When a robot's column reaches the end of its turn, a pin on it runs into this piece, which stands on a loose ring round the same axis. The ring can turn 35° each way from its middle position, where this piece is half a turn from the pin's own middle position.

- Datum: the axis and the ring's top face. The ring spans radii 286 to 365 mm, and its face is free for 20° each side of the piece's middle.
- The pin stands at radius 315. On each side it carries a buffer 60 mm in diameter, whose centre is 38 mm above the ring and whose end is 98 mm from the pin's centre.
- A buffer crushes by up to 45 mm at 140 kN, and must be met squarely from either side.
- The column needs 185° of free travel each way.
- Room: radii 286 to 375 mm, up to 100 mm above the ring.
- Yearly need: 25.

A buffer that meets a plain block comes at it askew, because the pin travels on a circle. So I make a wedge whose two faces lean 25° each. When a buffer is half crushed, the pin stands 25° round from the dog and the face is square to it; over the whole stroke it stays within about 4°.

That angle also suits the travel. With the ring at its end, half crush comes at 180 + 35 - 25 = 190°, and first touch just beyond 185°.

The half length at the middle follows from the pin: (323 sin 25° - 75.5) / cos 25° = 67 mm. The piece is sawn from 63.5 × 76.2 mm S355 bar with slanted ends, 105 mm long inside and 164 outside. Standing 76.2 mm high, it covers the buffer's full height; 140 kN on a 60 mm face is 50 MPa. It is welded to the ring and plated with it.

CAD program (CadQuery, mm):

```python
"""Stop dog.

The origin is on the ring's top face, 323 mm from the axis, in the middle of the bar; x points away from the axis and z up.
"""

import math
import cadquery as cq


def sin(angle):
    return math.sin(math.radians(angle))


def cos(angle):
    return math.cos(math.radians(angle))


CRUSH_HEIGHT = 70
CRUSH_STROKE = 45
STOP_FLATS = 56
DOG_BAR, DOG_R, DOG_LEAN = (63.5, 76.2), 323, 25
DOG_HALF = (DOG_R * sin(DOG_LEAN) - STOP_FLATS / 2 - CRUSH_HEIGHT + CRUSH_STROKE / 2) / cos(DOG_LEAN)

side = [(x, DOG_HALF + x * sin(DOG_LEAN) / cos(DOG_LEAN)) for x in (DOG_BAR[0] / 2, -DOG_BAR[0] / 2)]
dog = (
    cq.Workplane("XY")
    .polyline([*side, *((x, -y) for x, y in side[::-1])])
    .close()
    .extrude(DOG_BAR[1])
)

result = dog
```
